Please design the fixed thread for a drone's hatch screw. An M4 screw comes down through the hatch and reaches 7.6 mm below its underside. The hatch is 1.6 mm of ASA, with a 4.5 mm hole for the screw.

Take that underside as z = 0. A rim plate, also of ASA, lies below it, from z -2.2 to -3.8, with a 6.5 mm hole on the screw's axis. A soft seal between hatch and plate mustn't be crushed further than this gap, however hard the screw is turned. One edge of the plate is only 6 mm from the axis. Below the plate, 8 mm of depth is free.

Airflow lifts the hatch with up to 50 N, and the screw may have to hold all of it. It is tightened to 1 N m. The place is reached only from below, before the fuselage is closed. It sees rain and -20 to 45 °C. We need 120 a year, two for each aircraft.

This piece is both nut and stop. A 6.4 mm neck passes up through the plate to the hatch's underside, so the screw clamps the hatch on metal. The neck is 3.9 mm long: 2.2 for the seal, 1.6 for the plate and 0.1 for the glue under it. At 3.8 it would leave the seal only 2.1 of its 2.2 mm.

A hatch of bare ASA doesn't stand 1 N m on this stop. That torque draws an M4 screw to about 1 / (0.2 × 0.004) = 1250 N. On the neck's 16 mm² round the hatch's hole this is 78 MPa, and ASA yields at about 45: the hatch would be crushed onto the neck, and the seal with it. A wider neck wouldn't pass the plate's hole, so the hatch's designer is asked for an aluminium bush, 6 mm outside, 4.3 inside and 2.4 long, bonded into the hatch's hole, which is opened to 6.1 mm. The bush ends flush with the hatch's underside and stands 0.8 above its top, where it takes the screw's head. It replaces a 0.8 mm rubber washer, which 1250 N would squeeze out, so the screw still reaches 7.6 mm below the hatch. An O-ring 6 × 1 round the bush, pressed to 0.8 by the head, keeps the rain out. The stop stands 1 N m only with this bush. The screw then clamps metal on metal: 1250 N on 14 mm² is about 90 MPa, and 6061-T6 yields at about 240. The bush's glue, 30 mm² at 5 MPa, holds 150 N, three times the lift.

A 10 mm flange, 5 thick, sits under the plate and takes the lift: 50 N on 45 mm² is 1.1 MPa. Its 5 mm radius stays inside the plate's near edge. It is bonded from below, with 0.1 mm for the glue. Epoxy holds on ASA at about 5 MPa, so the bond resists 45 × 4.1 × 5 = 0.9 N m of turning: too little for 1 N m. The neck is therefore glued into the plate's hole as well, which adds 32 × 3.2 × 5 = 0.5 N m and makes 1.4 N m in all.

The M4 thread runs through all 8.9 mm, so the screw never bottoms. Everything is round about one axis, so it is turned, tapped and parted off in one set-up from 6061-T6 bar, then anodised against the rain.

The part in CadQuery (millimetres):

```python
"""Latch nut. A flanged nut, bonded in the rim plate (the lip) from below, by its flange and its neck; the neck is the hatch's stop.

z = 0 is the top of the neck, at the hatch's underside.
"""

import cadquery as cq

BOND = 0.1  # glue line
SHELL = 1.6
INSIDE = SHELL + BOND
LIP_TAPE = 2
LIP_INSET = INSIDE + LIP_TAPE + BOND
LATCH_NUT_D, LATCH_FLANGE = 6.4, (10, 5)
LATCH_NECK = LIP_INSET + SHELL + BOND - SHELL  # from the glue under the plate up to the hatch's underside

nut = (
    cq.Workplane("XY")
    .circle(LATCH_NUT_D / 2)
    .extrude(-LATCH_NECK)
    .faces("<Z")
    .workplane()
    .circle(LATCH_FLANGE[0] / 2)
    .extrude(LATCH_FLANGE[1])
    .faces("<Z")
    .workplane()
    .hole(4)  # M4
)

result = nut
```
